- Upper half of a spectrophotometer's case: console, sample well, lamp bay.
- Datum: x back from the front corners, y left from centre, z up from the bench.
- Base: 455 × 415 joint at z 83, screws at x/y/z 18/195/88, 18/−198/132, 290/−200/88, 352/170/162.
- Sample lid: 4 mm rod at x 238, z 220, through knuckles 3 wide at y 15.4, 31.6, 159.2, 170.8; 20 N on the open lid's edge, 0.3 m out.
- Sample chamber: rim at z 99, x 30 to 197.5, y 38 (10 beyond x 167) to 172, under foam 4.8 thick.
- Keypad, 193 wide and 1.9 thick, and a display, on a 23° slope.
- Lamp cover: tongues 2.9 thick at x 296 on the right, y −168 and −67 at the rear; its bracket pulls up 90 N, 48.5 from the wall at y −5.5.
- Rear and left: mains inlet's plate, 56.4 wide and 1 thick, its face at x 373, centred on y 13.5, up to z 131.9; the base's fan grille, 86.4 wide at the joint, up to z 113 at x 295 on the left; side blank, 48.6 wide with a flange 2 thick, at x 147.5 on the left, from z 127.7.
- Under the floors: lamp cover's switch, with a 9.5 bush, at x 340, y −207; detector's lid at z 101, its screw head up to z 103.4 at x 186.5, y 199.
- Through the lamp bay's floor: lamp house, x 228 to 350, y −140 to −16, up to z 121.
- Spills, ethanol, mains inside; 5 to 40 °C; 2,000 yearly.

Console, well, hinge and lamp bay come out of one mould in ABS V0, with walls 3 thick. The mould opens straight up and down, and that decides the hinge.

- **Hinge:** each of four lugs, 11 wide, holds the rod in two cradles open upward and under one bridge open downward. A window in the floor below lets the mould reach the bridge, so no slide is needed. The shove gives 20 × 0.3 = 6 N·m about the rod; the lugs are to be tested with it.
- **Spills:** kerbs 4 high guard those windows and the lamp side, so liquid runs forward into the well. A lip hangs 5.5 below the well's floor, inside the foam, and drips past it.
- **Seal:** the floor's underside is at z 102, which squeezes the foam from 4.8 to 3.
- **Keypad:** a recess 1.9 deep brings its film flush.

The display's pilot holes and the bracket's two holes don't line up with the mould's pull, so they are drilled afterwards.

CAD program (build123d, mm):

```python
"""Top shell."""

from functools import cache
from math import cos, radians, sin, tan
from build123d import *

WALL, DRAFT, EDGE, CORNER, GAP = 3, 1, 4, 5.5, 0.6
COVE, ROOT, RIB_ROOT = 2, 1.5, 1  # inside radii: behind the case's rounded edges, between walls, at ribs, bosses and thin walls
SHUT_OFF = 3  # the lean of faces on which the halves of a mould shut
HALF, REAR_HALF, BOW, REAR = 227.5, 222.5, 38, 369
PART = 83
RAIL = 105
TOP = 230
SLOPE, CROWN_X, CROWN_R = 23, 240, 200
STEP_RIGHT, STEP_LEFT = 283, 329  # the crown ends at a wave between these
SHELF = [(265, 205), (296, 201), (327, 187), (348, 180.5), (375, 178.5)]
SEAM, SPLIT, BAY_Y = 214, -4, -5.5  # console's rear edge, lid's right edge, lamp bay's left wall
TROUGH_X, TROUGH_HALF, TROUGH_FLOOR = 252, 203, [(212, 226.6), (232, 228.4), (262, 222.5)]
CASE_SCREWS = [(18, 195, 88), (18, -198, 132), (290, -200, 88), (352, 170, 162)]
FAN_X = 295
FAN = 80
FAN_TAB = 113
INLET_Y = 13.5
INLET_X = 373
INLET_FRAME, INLET_WINDOW, INLET_TAB = (42, 136), (49, 123), (37, 132)
TONGUES = [(296, -REAR_HALF, -90, 16), (REAR, -168, 0, 31), (REAR, -67, 0, 31)]  # x, y, facing, width
TONGUE_POCKET, TONGUE_WINDOW = [(3.5, 2.5), (-9.5, 15.5)], 3  # a pocket's bevelled side; the rear tongues show in a window this high
COVER_SCREW = (309, -54, 187)
STAY_PITCH = 15
STAY_Z = 167
SWITCH_AT = (340, -207, RAIL - WALL)
LID_WALL, LID_SEAT, LID_EDGE = 4, 86.5, [(20, 86.5), (22, 131), (195, 202), (SEAM, 207)]
HINGE_X = 238
HINGE_Z = 220
LUGS, LUG_W, LEAF_END, HINGE_FLOOR, KERB = (8, 39, 151, 179), 11, 187, 204, 4
BRIDGE_W = 5.8
LEAF_START, LEAF_TIP = 12, (TROUGH_X, 223.5)  # the leaf's underside leaves the crown at this slope, and runs to this point
SCOOP = 6.5
SCOOP_R = 200
SCOOP_ANGLE = 171
WELL_INSET, WELL_X, WELL_Y = 22.5, 200, 7
NOTCH_X, NOTCH_W, NOTCH_Z = 147.5, 50, 127
FILM, BOARD = 0.3, 1.6
KEYPAD_TOP, KEYPAD_Y, KEYPAD_INSET = 184, (-212, -19), 15
KEY_PLUG = (88, -109)
DISPLAY = (147, -109)
DISPLAY_HOLES = (55, 93)
DISPLAY_DEPTH = 11.6
RIM = 99
FINE = 0.5
CHAMBER_X = 197.5
CHAMBER_Y = (38, 172)


def polar(r, angle):
    return Vector(r * cos(radians(angle)), r * sin(radians(angle)))


def point(place, *at):
    return tuple((place * Pos(*at)).position)


def grid(at, pitch):
    return [(at[0] + i * pitch[0] / 2, at[1] + j * pitch[1] / 2) for i in (-1, 1) for j in (-1, 1)]


CONSOLE = Pos(0, 0, TOP - CROWN_R + CROWN_R / cos(radians(SLOPE)) - CROWN_X * tan(radians(SLOPE))) * Rot(0, -SLOPE, 0)
SIDE = Pos(NOTCH_X, HALF, PART) * Rot(90 + DRAFT, 0, 0)
STAY = Pos(COVER_SCREW[0], BAY_Y, RAIL) * Rot(-FINE, 0, 0) * Pos(0, 0, STAY_Z - RAIL) * Rot(-90, 0, 0)  # on the lamp bay's wall, z into it
STAY_SCREWS = [STAY * Pos(s * STAY_PITCH / 2, 0) for s in (-1, 1)]
TUNNEL_X = (116, 167)
CHAMBER = [(30, CHAMBER_Y[0]), (TUNNEL_X[1], CHAMBER_Y[0]), (TUNNEL_X[1], 10), (CHAMBER_X, 10), (CHAMBER_X, CHAMBER_Y[1]), (30, CHAMBER_Y[1])]


def outline(points, r=0):
    wire = Wire.make_polygon(points)
    face = Face(wire.fillet_2d(r, wire.vertices()) if r > 0 else wire)
    return face if face.normal_at().Z > 0 else outline(points[::-1], r)


def rect(x0, x1, y0, y1, r=0, grow=0):
    return outline([(x0 - grow, y0 - grow), (x1 + grow, y0 - grow), (x1 + grow, y1 + grow), (x0 - grow, y1 + grow)], r and r + grow)


def patch(x, y, length, width, r=0, grow=0):
    return rect(x - length / 2, x + length / 2, y - width / 2, y + width / 2, r, grow)


def disc(d, x=0, y=0):
    return Face(Wire.make_circle(d / 2, Plane((x, y, 0))))


def grown(face, by):
    return Face(face.face().outer_wire().offset_2d(by, Kind.INTERSECTION)) if by else face


def drafted(face, z0, z1, draft=DRAFT):
    """The outline drawn from level z0 to z1, narrowing on the way by the draft."""
    solid = Solid.extrude(face.face().moved(Pos(0, 0, z0)), (0, 0, z1 - z0))
    sides = [f for f in solid.faces() if abs(f.normal_at().Z) < 0.5]
    return solid.draft(sides, Plane((0, 0, z0), z_dir=(0, 0, z1 - z0)), draft) if draft else solid


def pad(face, z0, z1, draft=0):
    add(drafted(face, z0, z1, draft))


def pocket(face, z0, z1, draft=0):
    add(drafted(face, z0, z1, draft), mode=Mode.SUBTRACT)


def inside_corners(width):
    """The sharp inside edges that are this long, and whose two faces are this wide."""
    sides = {}
    for face in faces():
        for edge in face.edges().filter_by(lambda e: e.length > width):
            normal = face.normal_at(edge @ 0.5)
            sides.setdefault(edge, []).append((face, normal, normal.cross(edge % 0.5)))
    hollow = [edge for edge, pair in sides.items() if pair[0][1].dot(pair[-1][2]) > 0.75]
    return ShapeList(e for e in hollow if all(face.distance_to(e @ 0.5 + way * k) < k / 15 for face, _, way in sides[e] for k in (width / 2, width)))


def across(face, y0=-260, y1=260):
    """An outline in x and z, drawn along y."""
    return Solid.extrude(face.face().moved(Pos(0, y0) * Plane.XZ.location), (0, y1 - y0, 0))


def under(edges):
    """All that lies under a line in x and z."""
    a, b = edges[0] @ 0, edges[-1] @ 1
    return Face(Wire([*edges, *Wire.make_polygon([b, (b.X, 0), (a.X, 0), a], close=False).edges()]))


@cache
def plan(t, scooped=False):
    with BuildSketch() as s:
        with BuildLine():
            front = ThreePointArc((0, HALF), (-BOW, 0), (0, -HALF))
            right = Line(front @ 1, (STEP_RIGHT, -HALF))
            hollow = TangentArc(right @ 1, ((STEP_RIGHT + STEP_LEFT) / 2, 0), tangent=(0, 1))
            full = TangentArc(hollow @ 1, (STEP_LEFT, HALF), tangent=hollow % 1)
            Line(full @ 1, front @ 0)
        make_face()
        if scooped:  # fingers reach under the lid's edge here
            centre = front.arc_center + polar(front.radius + SCOOP_R - SCOOP, SCOOP_ANGLE)
            add(disc(2 * SCOOP_R, centre.X, centre.Y).rotate(Axis(centre, (0, 0, 1)), 180), mode=Mode.SUBTRACT)
            fillet(s.vertices().filter_by_position(Axis.X, -BOW, -1), SCOOP_R / 2)
    return grown(s.face(), -t)


@cache
def crown(t, scooped=True, leaf=False):
    """Under the lid's leaf, a tighter arc follows the trough."""
    centre, r = Vector(CROWN_X, TOP - CROWN_R), CROWN_R - t
    arc = Edge.make_three_point_arc(*(centre + polar(r, 90 + a) for a in (SLOPE, SLOPE - 5, LEAF_START if leaf else -30)))
    tail = [Edge.make_tangent_arc(arc @ 1, arc % 1, LEAF_TIP)] if leaf else []
    with BuildPart() as p:
        pad(plan(t, scooped), PART, TOP + 5, DRAFT)
        add(across(under([Edge.make_line(arc @ 0 - polar(250, SLOPE), arc @ 0), arc, *tail])), mode=Mode.INTERSECT)
        fillet([e for e in p.edges() if e.center().Z > PART + 1 and not (abs(e.center().Y) < TROUGH_HALF and abs((e % 0.5).Z) > 0.9)], max(EDGE - t, COVE))
    return p.part


def trough(t):
    floor = Edge.make_three_point_arc(*((x, z - t) for x, z in TROUGH_FLOOR))
    with BuildPart() as p:
        with BuildSketch() as s:
            add(rect(SEAM + 3, TROUGH_X, -TROUGH_HALF, TROUGH_HALF, grow=t))
            fillet(s.vertices().group_by(Axis.X)[0], 20 + t)
            fillet(s.vertices().group_by(Axis.X)[-1], 12 + t)
        pad(s.face(), TOP + 1, TOP - 15, 5)
        add(across(under([floor])), mode=Mode.SUBTRACT)
    return p.part


@cache
def shelf(t):
    return across(under([Edge.make_spline([Vector(x, z - 1.05 * t) for x, z in SHELF])]))


@cache
def hull(t):
    with BuildPart() as p:
        pad(rect(SHELF[0][0] + 1, REAR, -REAR_HALF, REAR_HALF, CORNER + 0.7 * t, -t), PART, 210, DRAFT)
        add(shelf(t), mode=Mode.INTERSECT)
        fillet(p.faces().sort_by(Axis.Z)[-1].edges(), max(WALL - t, COVE))
        add(crown(t))
        add(trough(t), mode=Mode.SUBTRACT)
    return p.part


def inlet_frame(t, depth=22):
    return patch(INLET_X + 4 - depth / 2, INLET_Y, depth, 66, grow=-t)


def lid_profile(t):
    return across(grown(outline([(-90, LID_SEAT - 5), (LID_EDGE[0][0] - 0.2, LID_SEAT - 5), *LID_EDGE[1:], (SEAM + 0.6, TOP + 50), (-90, TOP + 50)]), t), -300, 300)


def lid_zone(t):
    """The part of the case that the lid covers, grown by t."""
    with BuildPart() as p:
        add(lid_profile(t))
        add(drafted(rect(-70, 300, SPLIT - t, 250), LID_SEAT - max(t, 0), TOP + 20, -FINE), mode=Mode.INTERSECT)
    return p.part


def well(t):
    return grown(plan(WELL_INSET) & rect(-60, WELL_X, WELL_Y, HALF), t)


def keypad(grow=0):
    return grown(plan(KEYPAD_INSET) & rect(-60, KEYPAD_TOP, *KEYPAD_Y), grow)


def notch(grow):
    x, z = NOTCH_W / 2 + grow, NOTCH_Z - PART - grow
    return outline([(-x, z), (x, z), (x + 2, z + 115), (-x - 2, z + 115)], 8 + grow)


@cache
def shell_skin(t):
    with BuildPart() as p:
        add(hull(t))
        pocket(rect(SEAM, 400, -260, BAY_Y, grow=t), RAIL - t, TOP + 5, -FINE)  # lamp bay
        pad(inlet_frame(t), PART, INLET_FRAME[1] - t, DRAFT)
        for x, y, facing, width in TONGUES:
            with Locations(Pos(x, y) * Rot(0, 0, facing)):
                side = [(out, width / 2 + beside) for out, beside in TONGUE_POCKET]
                pad(grown(outline(side + [(out, -beside) for out, beside in side[::-1]]), -t), PART, RAIL - t, DRAFT)
        add(lid_zone(t) - crown(t + LID_WALL + GAP), mode=Mode.SUBTRACT)
        pocket(grown(rect(WELL_X - 2, TROUGH_X - 0.2, -20, LEAF_END + 1) - rect(0, SEAM - 3, -30, 0), t), HINGE_FLOOR - t, TOP + 5, -DRAFT)
        pocket(well(t), RAIL - t, TOP + 5, -DRAFT)
        pad(rect(128, WELL_X + 8, 180, 213, grow=-t), RAIL - 5, 120 - t, 2)  # hump over the detector
        pad(rect(WELL_X - 4, WELL_X + 8, -1, 68, grow=-t), RAIL - 5, 150 - t, DRAFT)
        with Locations(SIDE):
            pocket(notch(1.4 * t), -5, 28)
        add(Solid.extrude(keypad(0.7 + t).moved(CONSOLE * Pos(-0.4 - 0.4 * t, 0, -BOARD - FILM - t)), (0, 0, 12)), mode=Mode.SUBTRACT)
    return p.part


def inlet_window(k):
    return drafted(patch(INLET_X + 6, INLET_Y, 18, 53), PART + 4 - 8 * k, INLET_WINDOW[k], 2.5)


def fan_notch():
    return drafted(patch(FAN_X, HALF, FAN + 8, 30), PART - 4, FAN_TAB + GAP, 2.5)


def tongue_windows():
    return [drafted(patch(x + 2, y, 8, width), PART, PART + TONGUE_WINDOW, 3) for x, y, _, width in TONGUES[1:]]


def hinge_slot(way, half, y):
    """A seat for the hinge rod across a lug, open upward (1) or downward (-1)."""
    return across(outline([(HINGE_X + x, HINGE_Z + way * z) for x, z in ((-half, -2.1), (half, -2.1), (half + 0.1, 7), (-half - 0.1, 7))], 2), y - 7, y + 7)


def lug_middle(y):
    return drafted(patch(HINGE_X, y, 10, BRIDGE_W), HINGE_Z - 8, HINGE_Z + 8, SHUT_OFF)


def hinge_cradles():
    return [cradle for y in LUGS for cradle in (hinge_slot(1, 2.1, y) - lug_middle(y)).solids()]


def hinge_bridges():
    return [hinge_slot(-1, 2.4, y) & lug_middle(y) for y in LUGS]


def hinge_windows():
    return [drafted(patch(HINGE_X + 1, y, 8, LUG_W + 1), HINGE_Z + 0.1, HINGE_FLOOR - 6, -3) for y in LUGS]


def inlet_seat(k):
    """The lower (0) or upper (1) half of the inlet's window, with its tab and two ribs behind the plate."""
    z, inward = INLET_FRAME[k], 1 - 2 * k
    add(inlet_window(k), mode=Mode.SUBTRACT)
    pad(patch(INLET_X + 3.3, INLET_Y, 2.4, 14), INLET_WINDOW[k], INLET_TAB[k], DRAFT)
    for side in (-1, 1):
        pad(patch(INLET_X - 2.2, INLET_Y + side * 27, 2.2, 8), z + 2 * inward, z + 16 * inward, FINE)


def seam_lip(t0, t1, short):
    """Runs of the lip that sets the shell on the base"""
    return ((plan(t0, True) - plan(t1, True)) & rect(-60, 240 - short, -HALF, HALF)).faces() + [rect(REAR - t1, REAR - t0, -144 + short, -91 - short)]


drilled = True

with BuildPart() as p:
    add(shell_skin(0))
    add(shell_skin(WALL), mode=Mode.SUBTRACT)
    fillet(inside_corners(2 * WALL), ROOT)
    for run in seam_lip(WALL / 2 + 0.15, WALL, 1):
        pad(run, PART, PART - 2.4)
    add([fan_notch(), *tongue_windows()], mode=Mode.SUBTRACT)
    inlet_seat(1)
    # Groove for the side blank
    groove = drafted(patch(NOTCH_X, HALF - 11.75, 80, 2.6), NOTCH_Z - 6, TOP, -DRAFT)
    add(drafted(notch(2), 0, 20, 0).moved(SIDE) & groove, mode=Mode.SUBTRACT)
    # Openings over the chamber and the lamps, slots for the cover's tongues
    pocket(grown(outline(CHAMBER), -3.5), RAIL - WALL, RAIL)
    pad(grown(outline(CHAMBER), -2) - grown(outline(CHAMBER), -3.5), RAIL - WALL, RIM - 2.5, DRAFT)  # a lip leads spills past the gasket
    pocket(disc(9.8, *SWITCH_AT[:2]), RAIL - WALL, RAIL)
    pocket(rect(SEAM + 4, 359, -165, BAY_Y - 3, 3) - inlet_frame(-2), RAIL - WALL, RAIL)
    for x, y, facing, width in TONGUES:
        with Locations(Pos(x, y) * Rot(0, 0, facing)):
            pocket(patch(-1.9, 0, 3.6, width), RAIL - WALL - ROOT, RAIL)
    pocket(rect(SEAM, SEAM + WALL, -HALF, -REAR_HALF), RAIL, RAIL + WALL, -FINE)  # a square seat for the cover's corner
    # Hinge lugs, each with a gusset, two cradles and a bridge over a window in the floor.
    # Kerbs round the windows and toward the lamps send spills forward into the well
    stem = outline([(HINGE_X + x, z) for x, z in ((-7.6, HINGE_FLOOR - 1), (-3.2, HINGE_FLOOR - 1), (-2.4, HINGE_Z), (-2, HINGE_Z + 3.6), (-6, HINGE_Z + 1))])
    gusset = outline([(WELL_X + 3, HINGE_FLOOR - 1), (HINGE_X - 5, HINGE_FLOOR - 1), (HINGE_X - 5, HINGE_Z)])
    for kerb in (rect(SEAM - 4, TROUGH_X + 1, SPLIT, SPLIT + WALL), *(patch(HINGE_X + 1, y, 14, LUG_W + 8) for y in LUGS)):
        pad(kerb, HINGE_FLOOR, HINGE_FLOOR + KERB, DRAFT)
    add(hinge_windows(), mode=Mode.SUBTRACT)
    for side, width in ((stem + disc(8.4, HINGE_X, HINGE_Z), LUG_W), (gusset, WALL)):
        add([drafted(patch(HINGE_X, y, 80, width), HINGE_Z + 5, HINGE_FLOOR - 1, -FINE) & across(side) for y in LUGS])
    add(hinge_cradles() + hinge_bridges(), mode=Mode.SUBTRACT)
    # Openings and bosses under the keypad
    for face in (patch(*DISPLAY, 45.2, 99), patch(*KEY_PLUG, 20, 34)):
        add(Solid.extrude(face.moved(CONSOLE * Pos(-2, 0, -DISPLAY_DEPTH)), (0, 0, 14)), mode=Mode.SUBTRACT)
    bosses = [point(CONSOLE, *at, 3.3 - DISPLAY_DEPTH) for at in grid(DISPLAY, DISPLAY_HOLES)]
    add([drafted(disc(7.7, x, y), z + 8, z - 8, FINE) & drafted(keypad(), -DISPLAY_DEPTH, -4, 0).moved(CONSOLE) for x, y, z in bosses])
    if drilled:
        with Locations(CONSOLE), Locations(*grid(DISPLAY, DISPLAY_HOLES)):
            Hole(1.15, DISPLAY_DEPTH + 1)
        with Locations(*STAY_SCREWS):
            pocket(disc(3.4), -1, WALL + 1)
    # Bosses of the case screws
    add([drafted(disc(7.4, x, y), z, z + 22, -FINE) & shell_skin(WALL / 2) for x, y, z in CASE_SCREWS])
    with Locations(*CASE_SCREWS):
        pocket(disc(2.9), 0, 13, FINE)
    fillet(inside_corners(1.5 * WALL).filter_by(lambda e: e.is_closed or abs(e.center().Z - HINGE_FLOOR) < 0.1 and e.length > 20), RIB_ROOT)

result = p.part
```
